- Top rail of a chair back: it ties nine uprights together, supports the shoulders and serves as the handle for a 4.4 kg chair.
- Datum: where the middle upright enters. The others enter at, in mm (sideways, forward, up): (±59, 5, 1), (±116, 18, 3), (±170, 41, 7), (±219, 72, 13).
- The outer two are posts with 11.4 mm tenons, 25 mm long. The seven inner ones are spindles, 9.4 mm thick, which reach 28 mm in at the middle and 20 mm at the outer places. They must not bottom.
- The uprights lean back 16 to 19° and fan out up to 6.5°.
- Load: 300 N backwards. Each post may pull with 480 N (estimate), and a 4 mm cross pin backs up its glue.
- At most 650 mm wide.
- A premium chair, painted. 200 a year.

The uprights stand on a curve, and wood sawn to that curve would have short grain at the ends. So the rail is a strip of oak, steam-bent to a 375 mm radius with straight tails. At 20 mm thick that is about 19 thicknesses, an easy bend.

The thickness leaves cheeks of about 4 mm beside the 11.5 mm post sockets. The rail leans back 21°, close to the uprights, so the holes run nearly along its faces. Spindle sockets are 3 mm deeper than the spindles reach. Two 4.05 mm holes take the pins.

The top edge rises to a hump of about 55 mm in the middle, which gives the hand a grip and the deepest sockets their wood. It is lower over the posts, with about 4 mm above the drill point.

Beyond the posts the back is shaved to 10 mm at the tips of the ears. Each ear has a scroll, cut 3 mm deep from the front. Upper edges are rounded 4 mm for hands and shoulders.

The part in CadQuery (millimetres):

```python
"""Crest rail. Its origin is the middle of its lower edge, which lies in XY, and its front faces -Y. In the chair it is tipped 10° back from this."""

from math import copysign, cos, degrees, radians, sin, tan
import cadquery as cq

SEAT_HEIGHT = 450
DECK_Y, DECK_ARCS, DECK_PITCH = 207, [(600, -7.5), (110, -70)], 53
SPINDLES, POST = range(-3, 4), 4  # the uprights' places on the arcs in which they stand on the deck, the seat's flat rim, in pitches from the middle
GLUE_PLAY, END_CHAMFER, DRILL_POINT = 0.1, 1, 118  # off each plain tenon's diameter, round its end, and the cone in which it bottoms
CREST_HOLE, CREST_DEEP, SPINDLE_PLAY = 9.5, 20, 3  # the outer spindles enter the crest this far, the others further, and none bottoms
POST_HOLE, POST_DEEP = 11.5, 25  # in the crest
PIN_D, PIN_PLAY, PIN_UP = 4, 0.05, 14  # stock dowel, glued through both cheeks in a hole that is drilled through crest and post together
CREST_AT, CREST_LEAN, CREST_PITCH = (0, 333, 858.5), 21, 59
CREST_R, CREST_BEND, CREST_TAIL, CREST_THICK, CREST_EASE = 375, 40, 60, 20, 4
CREST_HIGH, CREST_LOW = 55, -20  # the strip's edges
CREST_DROOP, LOWER_EASE = 11, 1.5  # the lower edge is a plane that falls by this angle toward the ears
EAR_THICK, EAR_THINS_AT = 10, 37.5  # the back is shaved from this angle of the bend to the tip
CREST_TOP = [(-250, 54.5), (-213, 52), (-165, 43), (-124, 34), (-85, 26), (-45, 19.5), (-15, 18.5), (6, 21.5), (22, 25.5), (37, 27.5)]
EAR_ARCS = [(22, -188), (18, -80), (3, 115), (28, 65)]  # scroll, notch, cove; the notch is rounded
VOLUTE_START, VOLUTE_HEADING, VOLUTE_R, VOLUTE_DEEP = (-5.5, -9), 68, 8, 3
VOLUTE_ARCS = [(42, -35), (200, 2), (31, -42), (14, -180), (13, -100)]


def rot(axis, angle):
    return cq.Location((0, 0, 0), axis, angle)


X, Z = (1, 0, 0), (0, 0, 1)
CREST = cq.Location(CREST_AT) * rot(X, CREST_DROOP - CREST_LEAN)
STRIP = rot(X, -CREST_DROOP)  # the crest's outline and its tail are laid out in the strip, which leans on its lower edge
TAIL = cq.Location((0, -CREST_R, 0)) * rot(Z, -CREST_BEND) * cq.Location((0, CREST_R, 0)) * rot(X, 90)  # x out along the right tail, z to the front
POINT = tan(radians(90 - DRILL_POINT / 2))
SEATING = (END_CHAMFER + GLUE_PLAY / 2) * POINT  # a socket's wall ends this far short of the tenon that bottoms in it
LEFT, RIGHT = SIDES = -1, 1


def arcs(sketch, start, heading, turns):
    """A line of tangent arcs, each given by its radius and the angle that it turns through."""
    sketch = sketch.moveTo(*start)
    x, y = start
    for radius, turn in turns:
        r, a = copysign(radius, turn), radians(heading)
        half, full = radians(heading + turn / 2), radians(heading + turn)
        middle = (x + r * (sin(half) - sin(a)), y - r * (cos(half) - cos(a)))
        x, y = x + r * (sin(full) - sin(a)), y - r * (cos(full) - cos(a))
        sketch = sketch.threePointArc(middle, (x, y))
        heading += turn
    return sketch


def frame(origin, along, side):
    """A turning's frame: z along it and x to the side."""
    along, out = along.normalized(), cq.Vector(side, 0, 0)
    return cq.Plane(origin, out - along * out.dot(along), along)


def on_crest(k, up):
    """A point in the middle of the crest's thickness, k pitches from its centre and up from its lower edge."""
    turn = k * CREST_PITCH / CREST_R
    y = CREST_R * (cos(turn) - 1)
    at = CREST * STRIP * cq.Location((CREST_R * sin(turn), y, y * tan(radians(CREST_DROOP)) + up))
    return cq.Vector(*at.toTuple()[0])


def upright(k):
    """The frame of a spindle or post, on the deck."""
    side = LEFT if k < 0 else RIGHT
    deck = arcs(cq.Workplane("XY"), (0, DECK_Y), 0, DECK_ARCS).wire().val()
    at = deck.positionAt(abs(k) * DECK_PITCH / deck.Length())
    foot = cq.Vector(side * at.x, at.y, SEAT_HEIGHT)
    return frame(foot, on_crest(k, POST_DEEP / 2) - foot, side)


def reach(k):
    """How far an upright reaches above the deck; the spindles are all as long as the outer ones."""
    k, deep = (POST, POST_DEEP) if abs(k) == POST else (SPINDLES[-1], CREST_DEEP)
    return round((on_crest(k, 0) - upright(k).origin).Length + deep)


def pin_frame(side):
    """On the back of the crest behind a post; z points out of it."""
    back = cq.Plane(CREST * STRIP * rot(Z, -side * degrees(POST * CREST_PITCH / CREST_R)) * rot(X, -90))
    return cq.Plane(on_crest(side * POST, PIN_UP) + back.zDir * (CREST_THICK / 2), back.xDir, back.zDir)


def crest_sockets():
    found = [(k, CREST_HOLE, reach(k) + SPINDLE_PLAY) for k in SPINDLES] + [(side * POST, POST_HOLE, reach(POST)) for side in SIDES]
    return [
        (
            CREST.inverse * cq.Location(upright(k)) * cq.Location((0, 0, up)) * rot(X, 180),
            d,
            up - (on_crest(k, 0) - upright(k).origin).Length,
        )
        for k, d, up in found
    ]


def bore(floor, d, deep):
    """What the drill takes out for a blind socket."""
    socket = (
        cq.Workplane("XZ")
        .polyline([(0, SEATING - d / 2 * POINT), (d / 2, SEATING), (d / 2, deep + d / 2), (0, deep + d / 2)])
        .close()
        .revolve(360, (0, 0, 0), (0, 1, 0))
    )
    return socket.val().moved(floor)


def gouge(line, radius, front):
    """What a round cutter takes out along a line."""
    return cq.Workplane(cq.Plane(line.startPoint(), front, line.tangentAt(0))).circle(radius).sweep(line)


def in_plan(angle, out, tail=0):
    """A point at an angle of the bend, out from the middle of the thickness and on along the tangent."""
    turn = radians(angle)
    r = CREST_R + out
    return r * sin(turn) + tail * cos(turn), r * cos(turn) - CREST_R - tail * sin(turn)


# The right half of the crest, before it is carved and bored
outline = cq.Workplane("XY").spline(CREST_TOP, tangents=[(1, 0), (1, 0)])
outline = (
    arcs(outline, CREST_TOP[-1], 0, EAR_ARCS)
    .lineTo(CREST_TOP[0][0], 2 * CREST_LOW)
    .close()
    .extrude(CREST_R, both=True)
)
half = (
    cq.Workplane("XY", origin=(0, 0, CREST_LOW))
    .moveTo(0, -CREST_THICK / 2)
    .lineTo(0, CREST_THICK / 2)
    .threePointArc(in_plan(EAR_THINS_AT / 2, CREST_THICK / 2), in_plan(EAR_THINS_AT, CREST_THICK / 2))
    .tangentArcPoint(in_plan(CREST_BEND, EAR_THICK - CREST_THICK / 2, CREST_TAIL), relative=False)  # the shaved back of the ear
    .lineTo(*in_plan(CREST_BEND, -CREST_THICK / 2, CREST_TAIL))
    .lineTo(*in_plan(CREST_BEND, -CREST_THICK / 2))
    .threePointArc(in_plan(CREST_BEND / 2, -CREST_THICK / 2), (0, -CREST_THICK / 2))
    .close()
    .extrude(CREST_HIGH - CREST_LOW)
    .intersect(outline.val().moved(TAIL))
)
cheeks = half.faces().filter(lambda f: abs(f.normalAt().z) < 0.001 and f.Center().x > 1)
half = cheeks.edges("not(|Z or <Z)").fillet(CREST_EASE)

# The strip leans on its lower edge
crest = (
    half.rotate((0, 0, 0), (1, 0, 0), -CREST_DROOP)
    .cut(cq.Workplane("XY").rect(2 * CREST_R, 2 * CREST_R).extrude(-CREST_R))
    .faces("<Z")
    .edges("not <X")
    .fillet(LOWER_EASE)
)

carving = cq.Plane(STRIP * TAIL * cq.Location((0, 0, CREST_THICK / 2 + VOLUTE_R - VOLUTE_DEEP)))
line = arcs(cq.Workplane(carving), VOLUTE_START, VOLUTE_HEADING, VOLUTE_ARCS).wire().val()
for arc in line.Edges():
    crest = crest.cut(gouge(arc, VOLUTE_R, carving.zDir))
for t, way in ((0, -1), (1, 1)):
    crest = crest.cut(cq.Solid.makeSphere(VOLUTE_R, line.positionAt(t), line.tangentAt(t) * way, 0, 90, 360))

crest = crest.mirror("YZ", union=True)
for socket in crest_sockets():
    crest = crest.cut(bore(*socket))
for side in SIDES:
    pin_hole = cq.Plane(CREST.inverse * cq.Location(pin_frame(side)))
    crest = crest.cut(cq.Workplane(pin_hole).circle((PIN_D + PIN_PLAY) / 2).extrude(-(CREST_THICK + PIN_D)))

result = crest
```
